Keep a power supply's live board from touching its earthed steel case. Datum: the case's outer lower left front corner; x across, y rearward, z up, in mm.

- Case: floor top z 0.8; walls, skirts and rivet heads reach in to x 2.6 and 84.3; roof film at z 38.2.
- Board: x 4-82, y 31-192, underside z 6; behind it a card-edge tongue, x 10.2-75.8, which carries only the 12 V output side, runs on to y 207; leads and screw heads reach down to z 3.6, parts up to z 36.6.
- Six standoffs, 4.2 in diameter, rise from the floor at (x, y): 8, 48.5; 78, 59.5; 31, 117; 78, 154.5; 25.5, 189; 78, 187.5.
- A latch blade at the left, z 13-27, has its inner face at x 1.8. It swings inward by 5 degrees about y 58, and must move freely.
- A fan ends at y 28.8; the rear grille is at y 194.2, its lower edge at z 9.
- Flame class V-0; 50,000 a year.

The room beside the board is 1.4 mm on the left and 2.3 mm on the right, so this has to be film. I use flame-retardant polycarbonate, 0.25 mm thick, in one piece: a floor with two sides folded up, so that there is no open seam along the board's lower edges.

The sides stand at x 3.3 and 82.7, between the case and the board, and reach z 37, just above the tallest parts. The length runs from y 29.6 to 192, past the board's front edge and level with its rear one. Only the tongue runs on beyond the film; it carries no mains, and lies 5.2 mm above the bare floor and, being 1.6 mm thick, 1.4 mm below the grille's edge.

Six holes of 4.6 mm pass the standoffs. The left side's front corner is cut away ahead of y 44 and above z 11. At y 44 the swung latch reaches x 1.8 + 14 x tan 5° = 3.0, so it just clears the film behind the cut.

A steel-rule die cuts the outline and holes. The sides are folded hot, to a 0.5 mm radius, because a cold crease could crack.

The model, in CadQuery:

```python
"""Liner. Film between the board and the case."""

import cadquery as cq

WIDTH = 86
HEIGHT = 39.5
T = 0.8  # sheet
BOARD_X = (4, 82)
BOARD_Y = (31, 192)
BOARD_SCREWS = [(8, 48.5), (78, 59.5), (31, 117), (78, 154.5), (25.5, 189), (78, 187.5)]
LINER_T, LINER_R, LINER_X, LINER_Y, LINER_TOP, LINER_HOLE = 0.25, 0.5, 3.3, (29.6, BOARD_Y[1]), 37, 4.6
LINER_NOTCH = (44, 11)  # y and z of the corner that is cut away for the latch

width, length, height = WIDTH - 2 * LINER_X, LINER_Y[1] - LINER_Y[0], LINER_TOP - T

inside = (
    cq.Workplane(origin=(LINER_X + LINER_T, LINER_Y[0], T + LINER_T))
    .box(width - 2 * LINER_T, length, height - LINER_T, centered=False)
    .edges("|Y and <Z")
    .fillet(LINER_R)
)
screw_holes = cq.Workplane().pushPoints(BOARD_SCREWS).circle(LINER_HOLE / 2).extrude(2)
notch = cq.Workplane(origin=(0, 0, LINER_NOTCH[1])).box(
    BOARD_X[0], LINER_NOTCH[0], HEIGHT - LINER_NOTCH[1], centered=False
)

liner = (
    cq.Workplane(origin=(LINER_X, LINER_Y[0], T))
    .box(width, length, height, centered=False)
    .edges("|Y and <Z")
    .fillet(LINER_R + LINER_T)
    .cut(inside)
    .cut(screw_holes)
    .cut(notch)
)

result = liner
```
